In a crash, the floating stem of a robot collision sensor tilts until its shoulder rocks against this ring. While the stem is seated the ring must stand just clear of it.
- Datum: cover joint, plus toward the tool. The stem's shoulder is flat, hardened, 19.4 mm across, and lies at −0.2 mm; the gap must be settable to about 0.2 mm on each unit.
- The cover offers an M20 × 0.75 thread from 0.6 to 4.9 mm. An optional shield sits at 4.9 mm.
- The stem's 14 mm head must pass through at assembly. Its 11.7 mm neck stands in the ring and tilts up to 13° any way.
- It bears at least the 457 N thrust on one spot, greased, sliding.
- Fitted and turned from the tool side, with the stem in place.
- One per sensor, 1,000 a year.

Turning the ring sets the gap: at 0.75 mm pitch, a quarter turn back from touching gives 0.19 mm. Thread locker then holds it.

One spot takes the whole load while it slides, so the ring is O1 tool steel, turned and threaded, hardened through, with its nose ground. The nose is a bead of 2 mm radius. Outside it the face falls away at 18°, steeper than the 13° tilt, so that the shoulder always meets the bead and never the thread's edge.

The bore is 15.2 mm, 0.6 mm a side around the head as it passes. Upward it flares to 18.2 mm to leave the tilting neck free.

At 4.3 mm high, the ring ends 0.6 mm below the shield's seat. Two 1.5 mm notches in the flare take a pin spanner from the tool side.

The model, in build123d:

```python
"""Clearance ring."""

from math import cos, radians, sin, tan
from build123d import *

STROKE = 5.1
EDGE = 0.3
BODY_H = 26.8
FLOOR = 2.2
PISTON_Z = FLOOR + STROKE
PISTON_H = 12.1
PAD_H = 1.4
STEM_Z = PISTON_Z + PISTON_H + PAD_H
SHOULDER_Z = 5.8
COVER_H = 5.4
RECESS_DEPTH = 0.5
RECESS_Z = COVER_H - RECESS_DEPTH
RING_D = 20
RING_SUNK = 0.6
RING_BORE, RING_FLARE_D = 15.2, 18.2  # neck and head stay clear through the full tilt
BEAD_R, BEAD_RELIEF = 2, 18  # the nose: a ground bead, and outside it a cone that is steeper than the tilt
BEAD_D = RING_BORE + 2 * EDGE
BEAD_END = (BEAD_D / 2 + BEAD_R * sin(radians(BEAD_RELIEF)), BEAD_R * (1 - cos(radians(BEAD_RELIEF))))
RING_LEAD_D = 19  # the thread's chamfer starts here
RING_LEAD_H = BEAD_END[1] + (RING_LEAD_D / 2 - BEAD_END[0]) * tan(radians(BEAD_RELIEF))
RING_GAP = 0.2  # with the cover on, it is turned in until it touches the stem's shoulder, and back a quarter turn
RING_Z = STEM_Z + SHOULDER_Z + RING_GAP - BODY_H
RING_H = RECESS_Z - RING_SUNK - RING_Z
KEY_D, KEY_R, KEY_DEPTH, KEY_ANGLES = 1.5, 8.3, 2.8, (60, 240)  # pin spanner notches
DOWN = (Align.CENTER, Align.CENTER, Align.MAX)


def polar(r, angle):
    return r * cos(radians(angle)), r * sin(radians(angle))


def around(r, angles, z=0):
    return [(*polar(r, a), z) for a in angles]


with BuildPart() as ring:
    with BuildSketch(Plane.XZ):
        with BuildLine():
            RadiusArc((RING_BORE / 2, EDGE), (BEAD_D / 2, 0), -EDGE)
            RadiusArc((BEAD_D / 2, 0), BEAD_END, -BEAD_R)
            Polyline(BEAD_END, (RING_LEAD_D / 2, RING_LEAD_H), (RING_D / 2, RING_LEAD_H + (RING_D - RING_LEAD_D) / 2),
                     (RING_D / 2, RING_H), (RING_FLARE_D / 2, RING_H), (RING_BORE / 2, EDGE))
        make_face()
    revolve(axis=Axis.Z)
    with Locations(*around(KEY_R, KEY_ANGLES, RING_H)):
        Cylinder(KEY_D / 2, KEY_DEPTH, align=DOWN, mode=Mode.SUBTRACT)

result = ring.part
```
